Please design the one conductor that earths the laminated core of a 10 kV transformer to its upper yoke clamp.

One end goes down between two of the upper yoke's 0.27 mm sheets. Take that vertical parting and the top of the clamp's flange as datums. The sheets' top edge is 20 mm below the flange's top, and the sheets are 100 mm high there. Clamp pads press them over the middle 60 mm of that height, and for at least 30 mm to either side of the conductor's middle. The flange starts 16 mm out from the parting and ends at 66 mm; a tapped M8 hole, used with a 16 mm washer, is at 45 mm.

When the coils are pressed, the clamp may move 5 mm up or down against the yoke. An earth fault brings 1 kA; take 2 s. All of it lies in oil at up to 100 °C. Quantity: 500 a year.

One end has to slip between core sheets and the other has to lie flat under an M8 bolt, so this is an L of thin copper strip, laser-cut, bent once and tinned.

The upright leg reaches 70 mm below the flange's top. The first 20 mm are free, the last 50 mm lie between the sheets, and the pads press the lowest 30 mm. The flat leg is 60 mm long, which takes it 15 mm past the bolt and still 6 mm short of the flange's edge.

At 0.5 mm thick it parts the sheets very little, and its free length can bend when the clamp moves 5 mm. The 30 mm width stays well within the pressed zone.

The 9 mm bolt hole leaves the weakest section, (30 − 9) × 0.5 = 10.5 mm². Copper that starts at the oil's 100 °C and may reach 250 °C takes 138 A/mm² for one second, so that section carries 10.5 × 138 / √2 = 1.02 kA for 2 s. That barely covers the 1 kA, so it needs a test.

The model, in CadQuery:

```python
"""Earth strap. Tucked 50 deep between the yoke's sheets, where the middle pads press them, and bolted to the beam: the core's one earth."""

import cadquery as cq

CLEAR = {4: 4.5, 5: 5.5, 8: 9, 10: 11, 12: 13.5, 16: 17.5}
BEAM_H = 140
ROD_X = 137
STRAP_X = 92
STRAP_W = 30
STRAP_T = 0.5
STRAP_R = 1
STRAP_DROP = BEAM_H / 2
STRAP_TAIL = 15

reach = ROD_X - STRAP_X
strap = (
    cq.Workplane("XZ")
    .moveTo(0, -STRAP_DROP)
    .lineTo(0, -STRAP_R)
    .tangentArcPoint((STRAP_T + STRAP_R, STRAP_T), relative=False)
    .lineTo(reach + STRAP_TAIL, STRAP_T)
    .lineTo(reach + STRAP_TAIL, 0)
    .lineTo(STRAP_T + STRAP_R, 0)
    .tangentArcPoint((STRAP_T, -STRAP_R), relative=False)
    .lineTo(STRAP_T, -STRAP_DROP)
    .close()
    .extrude(STRAP_W / 2, both=True)
    .faces(">Z")
    .workplane(origin=(reach, 0, 0))
    .hole(CLEAR[8])
)

result = strap
```
